Fixed base of a 6 kg robot arm, 300 a year. Origin: first axis at the floor; x forward, z up; mm.
- Floor: M16 bolts at (±100, ±100); 8 mm pins at (100, 74), (−100, −74).
- Top: gear housing, 214 diameter, rim 12 thick, upper face z 224; eight M6 on 196, every 40° from 40°; 5 mm dowel at x −98. Its 80 mm square motor hangs at x 55, down to z 46. A 5 mm key zeroes the first axis in a notch in the barrel's rim at 135°, 3 deep and 6 down from the top.
- Rear: plate 141 × 186 at x −190, lower edge z 8.5; M4 at (y, z) = (±65, 34), (±65, 66), (±64, 115), (±61, 177), (0, 15), (0, 187).
- Underneath: 200 mm cover, twelve M4 on 186, 5.2 deep with its screw heads.
- End-stop block: seat z 189, x −153 to −120, 82 wide; M8 at (−145, ±15); about 25 kN sideways. Its pivot's head, 17 across at z 203, stands 3 out behind it.
- 8 mm grease tube out along +y, z 190.5, in a grommet for a 12 mm hole.
- Overturning 900 N m: 612 from the second axis's drive, and some 800 N at its height of 370; IP65.

Overturning is mild: 900 N m over two bolts 0.2 m away is 2.25 kN each. The shape is therefore set by what it houses. A barrel with a box behind it suits sand-cast A356 with 7 mm walls, and 300 a year pays for a pattern but not for a die.

The foot is 233 mm square. A cross-shaped relief, 3 mm deep, leaves four corner pads, so the foot bears on the plinth only round its bolts. Its top slopes with the draft, so each bolt gets a level 34 mm spot face.

A ledge inside the barrel carries the gear housing. It reaches in to a radius of 90 mm, which the motor would hit on its way in from above, so it is notched there. The box's rear rim is 16 mm wide, to take the M4 threads and a gasket.

The stop block sits in a pocket with 0.1 mm of play a side, so that the pocket's walls take the sideways blow. Under its M8 screws the roof is thickened to 16 mm for thread.

CAD program (CadQuery, mm):

```python
"""Base."""

import math
import cadquery as cq


def polar(r, angle):
    return r * math.cos(math.radians(angle)), r * math.sin(math.radians(angle))


def circle(pcd, count, start=0, step=None):
    """Places on a pitch circle."""
    return [polar(pcd / 2, start + k * (step or 360 / count)) for k in range(count)]


def corners(x, y, x0=0, y0=0):
    return [(x0 - x, y0 - y), (x0 + x, y0 - y), (x0 + x, y0 + y), (x0 - x, y0 + y)]


def oblong(x0, x1, y0, y1, r):
    return [(x0, y0, r), (x1, y0, r), (x1, y1, r), (x0, y1, r)]


DRAFT = 1.2  # from the parting of each casting
SLOPE = math.tan(math.radians(DRAFT))
WALL = 7
BLEND = 6  # twice the fillet where box and barrel meet
LEAD_IN = 0.5  # chamfer on pilots and seats
EDGE_BREAK = 0.4  # chamfer on the cut edges that a hand meets; on the foot's top corners it is cut but not drawn
PITCH = {3: 0.5, 4: 0.7, 5: 0.8, 6: 1, 8: 1.25, 36: 1.5}
DRILL_POINT = 140
DOWEL_D, DOWEL_L = 5, 10
GROMMET_HOLE = 12
ZERO_W, ZERO_L, ZERO_DEPTH = 5, 6, 3
J1_ZERO = 135
J1_MOTOR_PCD = 90
BARREL_R, BARREL_H = 116, 224
FOOT_HALF, FOOT_T, FOOT_CORNER, FOOT_BLEND = 116.5, 20, 17, 9
FOOT_HOLES, FOOT_HOLE_D = corners(100, 100), 18  # four M16 floor bolts on a 200 mm square
FOOT_SEAT_D, FOOT_SEAT = 34, 18  # the foot's top slopes for its draft, so it is spot-faced for the washers
FOOT_PINS, FOOT_PIN = [(100, -74), (-100, 74)], (8, 10)  # two reamed holes underneath locate it
FOOT_RELIEF_W, FOOT_RELIEF = 116, 3
BOX_BACK, BOX_HALF, BOX_BOTTOM, BOX_TOP, BOX_CORNER = -190, 72, 7, 196, 30
BOX_SOLE_BACK, BOX_SOLE_HALF, BOX_SOLE = -176, 70, 3.5  # a step under the box
BOX_RIM, BOX_RIM_T = 16, 14
FLOOR_Z, FLOOR_OPENING, FLOOR_RECESS_D, FLOOR_RECESS = 15, 170, 202, 6
DECK_D, DECK_T, LEDGE_R, LEDGE_T = 214, 12, 90, 13
LEDGE_NOTCH = oblong(60, 99, -44, 44, 15)  # lets the J1 motor pass
DECK_SCREWS, DECK_SCREW = circle(196, 8, 40, 40), 6
DECK_DOWEL = [polar(98, 180)]
FLOOR_SCREWS, FLOOR_SCREW = circle(186, 12), 4
PLUG_Z = 50  # the heavy-duty connector, size 24B: four M4 on 130 x 32
CONNECTOR_SCREWS = corners(65, 16, 0, PLUG_Z)
REAR_SCREWS, REAR_SCREW = [(-64, 115), (64, 115), (-61, 177), (61, 177), (0, 187), (0, 15)], 4
STOP_FLOOR = 189
STOP_BACK = -153
STOP_FRONT = -120
STOP_CORNER = 5.5
STOP_HALF = 41
STOP_WING = 11
STOP_BACK_HALF = 21
STOP_PLAY = 0.2
STOP_PAD = 16
STOP_ROOF = 6
PIVOT_HEAD = (17, 3)
PIVOT_ROOM = 3
STOP_SCREWS, STOP_SCREW = [(-145, -15), (-145, 15)], 8
GEAR_MODULE = 1.25
PINION_TEETH = 28
WHEEL_TEETH = 60
J1_OFFSET = GEAR_MODULE * (PINION_TEETH + WHEEL_TEETH) / 2
J1_INLET, J1_INLET_DEPTH = 90, 33.5  # the grease tube, through the barrel's +y side; its depth is from the base's top
ACCESS_D = 8  # holes in the base's floor, for the key of the motor's two outer screws
CENTRE = ((0, 0),)


def up(z):
    return cq.Plane((0, 0, z), (1, 0, 0), (0, 0, 1))


def down(z):
    return cq.Plane((0, 0, z), (1, 0, 0), (0, 0, -1))


def radial(angle, r, z):
    """Looks away from the z axis, from that place on a rim."""
    return cq.Plane((*polar(r, angle), z), (0, 0, 1), (*polar(1, angle), 0))


def outline(sketch, points):
    """Draws a closed wire through (x, y) corners; a third number rounds that corner."""
    spots = [cq.Vector(p[0], p[1]) for p in points]
    for k, spot in enumerate(spots):
        start = end = middle = spot
        rounded = len(points[k]) == 3
        if rounded:
            r = points[k][2]
            before = (spots[k - 1] - spot).normalized()
            after = (spots[(k + 1) % len(spots)] - spot).normalized()
            half = before.getAngle(after) / 2
            start = spot + before * (r / math.tan(half))
            end = spot + after * (r / math.tan(half))
            middle = spot + (before + after).normalized() * (r / math.sin(half) - r)
        sketch = sketch.lineTo(start.x, start.y) if k else sketch.moveTo(start.x, start.y)
        if rounded:
            sketch = sketch.threePointArc((middle.x, middle.y), (end.x, end.y))
    return sketch.close()


def prism(points, z0, z1, plane="XY"):
    """Extrudes a list of corners from one height of the plane to another."""
    return outline(cq.Workplane(plane).workplane(offset=z0), points).extrude(z1 - z0)


def drafted(points, depth, plane, angle=DRAFT):
    """Extrudes a list of corners from the plane, with draft."""
    return outline(cq.Workplane(plane), points).extrude(depth, taper=angle)


def turned(profile):
    """Revolves (radius, height) corners about z."""
    return outline(cq.Workplane("XZ"), profile).revolve(360, (0, 0, 0), (0, 1, 0))


def rounds(d, z0, z1, at=CENTRE):
    """Round bosses, or flat-bottomed holes, between two heights."""
    return cq.Workplane("XY", origin=(0, 0, z0)).pushPoints(at).circle(d / 2).extrude(z1 - z0)


def holes(profile, plane, at):
    """A revolved tool at each place."""
    tool = turned(profile).val()
    return cq.Workplane(plane).pushPoints(at).eachpoint(lambda place: tool.moved(place), True)


def point(d):
    return d / 2 / math.tan(math.radians(DRILL_POINT / 2))


def drilled(d, depth, plane, at=CENTRE):
    return holes([(0, 0), (d / 2, 0), (d / 2, -depth), (0, -depth - point(d))], plane, at)


def thread_depth(size):
    return 2.5 * size


def tapped(size, plane, at, depth=None):
    """Threads at their major diameter, with the drill's run three pitches further."""
    depth, core = depth or thread_depth(size), size - PITCH[size]
    floor = depth + 3 * PITCH[size]
    return holes([(0, 0), (size / 2, 0), (size / 2, -depth), (core / 2, -depth), (core / 2, -floor), (0, -floor - point(core))], plane, at)


def seat(d, depth, plane, at=CENTRE):
    """A bored pilot or bearing seat with its lead-in."""
    return holes([(0, 0), (d / 2 + LEAD_IN, 0), (d / 2, -LEAD_IN), (d / 2, -depth), (0, -depth)], plane, at)


def notch(r, angle, depth, z):
    """A zeroing notch, from outside a rim of that radius."""
    outer, inner = r + 2 * ZERO_W, r - ZERO_DEPTH + ZERO_W / 2
    middle = polar((outer + inner) / 2, angle)
    return cq.Workplane("XY", origin=(*middle, z)).slot2D(outer - inner + ZERO_W, ZERO_W, angle).extrude(-depth)


def reamed(d, depth, plane, at, drill):
    return holes([(0, 0), (d / 2, 0), (d / 2, -depth), (drill / 2, -depth), (drill / 2, -depth - 1), (0, -depth - 1 - point(drill))], plane, at)


def dowel_hole(plane, at):
    """Reamed for half a dowel, pressed in."""
    return reamed(DOWEL_D - 0.02, DOWEL_L / 2 + 1, plane, at, DOWEL_D - 0.2)


def break_mouths(d, plane, at=CENTRE):
    """Countersinks holes that lie open in the skin."""
    return holes([(0, 1), (d / 2 + EDGE_BREAK + 1, 1), (0, -d / 2 - EDGE_BREAK)], plane, at)


def box_section(inset=0, crown=0):
    """The rear box seen from behind."""
    half, low, high = BOX_HALF - inset, BOX_BOTTOM + inset, BOX_TOP - inset
    sides = [(half, low, 4), (half, high - crown, BOX_CORNER - inset), (-half, high - crown, BOX_CORNER - inset), (-half, low, 4)]
    return [*sides[:2], (0, high), *sides[2:], (0, low - crown)] if crown else sides


def base_skin():
    reach, belly = FOOT_HALF * 1.5, FOOT_HALF * (1 + SLOPE)
    foot = oblong(-FOOT_HALF, FOOT_HALF, -FOOT_HALF, FOOT_HALF, FOOT_CORNER)
    sole = drafted(oblong(BOX_SOLE_BACK, -BARREL_R / 2, BOX_BOTTOM - BOX_SOLE, FLOOR_Z, 2), BOX_SOLE_HALF, "XZ")
    # the edges along which the box meets the barrel and the foot's top
    meeting = cq.selectors.BoxSelector((-BARREL_R - 9, -BOX_HALF - 1, FOOT_T), (-85, BOX_HALF + 1, BOX_TOP + 1))
    return (
        turned([(0, 0), (reach, 0), (reach, FOOT_T - 1.5), (BARREL_R, FOOT_T + 1.5, FOOT_BLEND), (BARREL_R, BARREL_H), (0, BARREL_H)])
        .intersect(prism([*foot[:2], (belly, 0), *foot[2:], (-belly, 0)], -1, BARREL_H + 1))
        .union(prism(box_section(crown=BOX_HALF * SLOPE), BOX_BACK, -BARREL_R / 2, "YZ"))
        .edges(meeting)
        .fillet(BLEND / 2)
        .union(sole.mirror("XZ", union=True))
    )


def base_room():
    inside, ledge = BARREL_R - WALL, BARREL_H - DECK_T - LEDGE_T
    ceiling = BOX_TOP - WALL
    box = (
        prism(oblong(WALL - BOX_HALF, BOX_HALF - WALL, FLOOR_Z, BOX_TOP - WALL - 1, 4)[:2] + box_section(WALL + 1)[1:3], BOX_BACK + BOX_RIM_T, -BARREL_R / 2, "YZ")
        .faces("<X")
        .edges()
        .fillet(3)
    )
    return (
        turned([(0, 0), (FLOOR_OPENING / 2, 0), (FLOOR_OPENING / 2, FLOOR_Z - 0.5), (inside, FLOOR_Z - 0.5, 5), (inside, ledge - 3, 5), (LEDGE_R, ledge), (LEDGE_R, BARREL_H), (0, BARREL_H)])
        .union(prism(LEDGE_NOTCH, ledge - 10, BARREL_H))
        .union(box)
        .union(prism(box_section(BOX_RIM), BOX_BACK, -BARREL_R, "YZ"))
        .cut(drafted(oblong(STOP_BACK - 12, STOP_FRONT + 7, -STOP_HALF - 6, STOP_HALF + 6, 9), ceiling - STOP_FLOOR + STOP_ROOF, down(ceiling), 10))
        .cut(drafted(oblong(STOP_BACK - 3, STOP_BACK + 19, -STOP_BACK_HALF - 5, STOP_BACK_HALF + 5, 9), ceiling - STOP_FLOOR + STOP_PAD, down(ceiling), 10))
    )


BASE_TOP, BASE_BACK = up(BARREL_H), cq.Plane((BOX_BACK, 0, 0), (0, -1, 0), (-1, 0, 0))
DECK_SEAT = up(BARREL_H - DECK_T)
ACCESS_HOLES = [(x + J1_OFFSET, y) for x, y in circle(J1_MOTOR_PCD, 4, 45) if x > 0]
STOP_SIDE = [(STOP_FRONT, STOP_HALF, STOP_CORNER), (STOP_FRONT - STOP_WING, STOP_HALF, STOP_CORNER), (STOP_BACK, STOP_BACK_HALF, STOP_CORNER)]
STOP_PLAN = STOP_SIDE + [(x, -y, r) for x, y, r in reversed(STOP_SIDE)]
PIVOT_SEAT = oblong(STOP_BACK - PIVOT_HEAD[1] - PIVOT_ROOM, STOP_FRONT - STOP_WING, -PIVOT_HEAD[0] / 2 - PIVOT_ROOM, PIVOT_HEAD[0] / 2 + PIVOT_ROOM, STOP_CORNER)
GROMMET_DRILL = WALL + 3


def grommet_hole(angle, z):
    """Where a grease inlet comes out of the casting."""
    return drilled(GROMMET_HOLE, GROMMET_DRILL + 1, radial(angle, BARREL_R + 1, z))


def stop_seat():
    plan = outline(cq.Workplane("XY", origin=(0, 0, STOP_FLOOR)), STOP_PLAN)
    return plan.offset2D(STOP_PLAY / 2).extrude(BARREL_H - STOP_FLOOR)


# casting, with the rims of its top and back broken
base = base_skin()
base = base.faces(">Z").edges().chamfer(EDGE_BREAK)
base = base.faces("<X").edges().chamfer(EDGE_BREAK)
base = base.cut(base_room())

# deck
base = (
    base.cut(seat(DECK_D, DECK_T, BASE_TOP))
    .cut(tapped(DECK_SCREW, DECK_SEAT, DECK_SCREWS, LEDGE_T + 4))
    .cut(dowel_hole(DECK_SEAT, DECK_DOWEL))
)

# underside
base = (
    base.cut(cq.Workplane("XY").box(FOOT_RELIEF_W, 3 * FOOT_HALF, 2 * FOOT_RELIEF))
    .cut(cq.Workplane("XY").box(3 * FOOT_HALF, FOOT_RELIEF_W, 2 * FOOT_RELIEF))
    .cut(rounds(FLOOR_RECESS_D, 0, FLOOR_RECESS))
)
base = base.faces("<Z").edges().chamfer(EDGE_BREAK)
base = (
    base.edges()
    .filter(lambda e: abs(e.Center().z - FOOT_RELIEF) < 0.01 and max(e.Center().x, abs(e.Center().y)) > FOOT_HALF - 1)
    .chamfer(EDGE_BREAK)
)

# floor and foot
base = (
    base.cut(tapped(FLOOR_SCREW, down(FLOOR_RECESS), FLOOR_SCREWS))
    .cut(rounds(ACCESS_D, 0, FLOOR_Z, ACCESS_HOLES))
    .cut(rounds(FOOT_HOLE_D, 0, FOOT_T + 3, FOOT_HOLES))
    .cut(rounds(FOOT_SEAT_D, FOOT_SEAT, FOOT_T + FOOT_BLEND, FOOT_HOLES))
    .cut(break_mouths(FOOT_HOLE_D, up(FOOT_SEAT), FOOT_HOLES))
    .cut(reamed(*FOOT_PIN, down(0), FOOT_PINS, FOOT_PIN[0] - 0.2))
)

# stop, grease inlet, zeroing notch and rear screws
base = (
    base.cut(stop_seat())
    .cut(prism(PIVOT_SEAT, STOP_FLOOR, BARREL_H))
    .cut(grommet_hole(J1_INLET, BARREL_H - J1_INLET_DEPTH))
    .cut(rounds(STOP_SCREW, STOP_FLOOR - STOP_PAD - 1, STOP_FLOOR, STOP_SCREWS))
    .cut(notch(BARREL_R, J1_ZERO, ZERO_L, BARREL_H))
    .cut(tapped(REAR_SCREW, BASE_BACK, REAR_SCREWS + CONNECTOR_SCREWS))
)

result = base
```
